Two battery packs ride on this floor in a drone's nose. Each is 185 x 45 x 73 mm and 1.4 kg; they lie side by side from x 119 aft, 91.5 wide together. Datum: x aft from the nose tip, y from the centreline, z up from the ground.

Your underside is at z 193. It rests on frames at x 243 to 246 and x 296 to 299. The end frames, x 115 to 118 and x 358 to 361, have slots 20.3 wide at y ±22, cut to suit your thickness. Another frame starts at x 361. At your underside the drone's skin is about 91 wide inside at x 118, and wider further aft.

Two 20 mm straps, centred at x 172 and x 230, go round packs and floor. A leg socket is bonded below from x 246 to 296, and to the frames at both its ends; it pushes up with 295 N in a 3 g landing. Its two M4 screws, at x 261 and x 275, have heads 7.6 wide and 2.2 high standing on z 193, and must come out once the packs are off. 120 a year.

Laser-cut birch plywood, 4 mm thick, does this without fittings. Two tabs at each end plug into the frames' slots, so the floor places the frames while the glue sets.

The thickness also buries the screw heads. They stand 2.2 mm high in 9 mm holes, so the packs lie flat above them and a key reaches them when the packs are out.

The floor is 86 wide, so it clears the skin by about 2.5 mm at its front corners. The straps turn round its lower edges and pull there; as the packs are wider, the straps also draw them together. Three windows, 52 mm wide, save about 14 g. They leave solid lands under both straps and over the whole leg socket.

The weakest place is beside a window in the 125 mm span behind the front frame. At 3 g the packs load it with 0.45 N/mm: 0.87 N m on two strips 17 mm wide, or about 10 MPa.

The model, in FreeCAD:

```python
"""Battery floor. x and y are the brief's; z = 0 is the underside, which lies at the brief's z 193."""

import FreeCAD as App
import Part
from FreeCAD import Vector

SIDES = (-1, 1)
SEAM = 0.08  # the aft tabs stop this far short of the frame at x 361
PLY = 3
THICK_PLY = 4
TAB = 20
RING_SEAM = 361
NOSE_FRAME_X = 115
BATTERY_FLOOR_W = 86
BATTERY_TAB_Y = 22
TANG_SCREWS = (261, 275)


def panel(x, y, r=0):
    """A rectangular plate between limits, with round corners."""
    (x0, x1), (y0, y1) = sorted(x), sorted(y)
    plate = Part.makeBox(x1 - x0, y1 - y0, THICK_PLY, Vector(x0, y0, 0))
    if not r:
        return plate
    corners = [e for e in plate.Edges if abs(e.CenterOfMass.z - THICK_PLY / 2) < 1e-6]
    return plate.makeFillet(r, corners)


def about(middle, size):
    return middle - size / 2, middle + size / 2


def tabs(x0, x1, y):
    return [panel((x0, x1), about(side * y, TAB)) for side in SIDES]


part = panel((NOSE_FRAME_X + PLY, RING_SEAM - PLY), about(0, BATTERY_FLOOR_W))
part = part.multiFuse(tabs(NOSE_FRAME_X, RING_SEAM - SEAM, BATTERY_TAB_Y)).removeSplitter()
for x in ((128, 158), (186, 216), (308, 350)):
    part = part.cut(panel(x, (-26, 26), 8))
for x in TANG_SCREWS:
    part = part.cut(Part.makeCylinder(4.5, THICK_PLY, Vector(x, 0, 0)))

result = part
Part.show(result)
```
